Each blade of a folding propeller must be thrown open as it leaves a launch tube. Datum: the blade's hinge axis and the side face of the hub.
- Swing: 85°. At least 10 N mm with the blade open, no more than 30 N mm folded.
- The part sits beside the hub on a spacer 6 mm in diameter and 6 mm long, with a 9 mm washer at its outer end.
- Hub and blade root are 8 mm thick, centred on the axis. One end must push on the hub's front face and the other on the blade's, each about 9 mm from the axis.
- The hub is 15 mm wide, and the blade's 8 mm root runs in its middle.
- It spins at 8,000 rpm, so nothing may work loose.
- Two per aircraft, 400 a year, in sea air.

There is no room inside the hub, so the coil goes on the spacer beside it and both legs are bent across to reach their faces. I wind it right-handed from 0.6 mm spring-hard 301 wire. With the blade open its mean diameter is 8.7 mm.

About 7.3 turns give 185,000 × 0.6⁴ / (10.8 × 8.7 × 7.3) = 35 N mm a turn. A preload of 130° makes about 13 N mm with the blade open, and 85° more makes 21 folded.

The program draws the spring with this preload already in it. It must be wound with 130° less: 6.9 turns on a mean diameter of 9.15 mm. Wound as drawn, it would not push on an open blade at all.

The coil is 5.3 mm long, so the 6 mm spacer keeps the washer from clamping it. Folded, its bore is still about 7.8 mm, clear of the spacer.

Both legs end 9.3 mm from the axis, just under the 8 mm thick faces. The blade's leg reaches 8.1 mm across, to the middle of the root. The hub's leg ends 2 mm short of that middle. The bends have a radius of 3.2 mm.

CAD program (CadQuery, mm):

```python
"""Blade spring. Throws a propeller blade open as it leaves the tube. Its legs are bent across, under the blade's root and under the yoke, which is the hub.

Drawn as fitted with the blade open, not as wound: free, it has 130 degrees less of turn.
z is the hinge axis and runs out from the hub, whose side face lies at z = -0.6.
Turned by +40 degrees about z, the part has the blade along +x and the hub's front toward -y.
"""

import math
import cadquery as cq

YOKE_T = 8
YOKE_W = 15
PROP_WIRE = 0.6
PROP_COIL_R = 4.35
PROP_COIL_PITCH = 0.65
PROP_TURNS = 7
PROP_LEG_X = 9.3
PROP_LEG_BEND = 3.2


def sin(degrees):
    return math.sin(math.radians(degrees))


def cos(degrees):
    return math.cos(math.radians(degrees))


def coil_ends(radius, pitch, turns, leg, hand):
    """Root and tip of both straight legs of a coil that starts on +x and climbs along z."""
    ends = []
    for angle, way in ((0, -1), (360 * turns, 1)):
        root = cq.Vector(radius * cos(angle), hand * radius * sin(angle), pitch * angle / 360)
        heading = cq.Vector(-sin(angle), hand * cos(angle), 0)
        ends.append((root, root + heading * (way * leg)))
    return ends


def coil_turns(radius, pitch, turns, hand):
    """The coil's path, half a turn at a time."""
    halves = [min(0.5, turns - k / 2) for k in range(math.ceil(2 * turns))]
    return [
        cq.Wire.makeHelix(pitch, pitch * share, radius, lefthand=hand < 0)
        .Edges()[0]
        .moved(cq.Location((0, 0, pitch * k / 2), (0, 0, 1), 180 * k))
        for k, share in enumerate(halves)
    ]


def bent_leg(first, knee, last, radius):
    """Two straight lines with a rounded knee between them."""
    before = (knee - first).normalized()
    after = (last - knee).normalized()
    bend_start = knee - before * radius
    bend_end = knee + after * radius
    return [
        cq.Edge.makeLine(first, bend_start),
        cq.Edge.makeTangentArc(bend_start, before, bend_end),
        cq.Edge.makeLine(bend_end, last),
    ]


PROP_LEG_DROP = math.degrees(math.atan2(YOKE_T / 2 + PROP_WIRE / 2, PROP_LEG_X))  # both legs end under the front faces of yoke and blade
PROP_LEG = math.sqrt(PROP_LEG_X ** 2 + (YOKE_T / 2 + PROP_WIRE / 2) ** 2 - PROP_COIL_R ** 2)
PROP_COIL_START = math.degrees(math.atan2(PROP_LEG, PROP_COIL_R)) - PROP_LEG_DROP
PROP_COIL = (PROP_COIL_R, PROP_COIL_PITCH, PROP_TURNS + (180 - 2 * PROP_COIL_START) / 360, PROP_LEG, 1)
PROP_COIL_Y = YOKE_W / 2 + PROP_WIRE
PROP_LEG_ENDS = (-PROP_COIL_Y, 2 - PROP_COIL_Y)  # along the coil's axis: the middle of the blade, and 2 short of it on the yoke


def prop_spring_path():
    (start, knee), (end, far_knee) = coil_ends(*PROP_COIL)
    near_leg = bent_leg(cq.Vector(knee.x, knee.y, PROP_LEG_ENDS[0]), knee, start, PROP_LEG_BEND)
    far_leg = bent_leg(end, far_knee, cq.Vector(far_knee.x, far_knee.y, PROP_LEG_ENDS[1]), PROP_LEG_BEND)
    return cq.Wire.assembleEdges([*near_leg, *coil_turns(*PROP_COIL[:3], 1), *far_leg])


(_, knee), _ = coil_ends(*PROP_COIL)
spring = (
    cq.Workplane("XY", origin=(knee.x, knee.y, PROP_LEG_ENDS[0]))
    .circle(PROP_WIRE / 2)
    .sweep(prop_spring_path(), transition="transformed")
)

result = spring
```
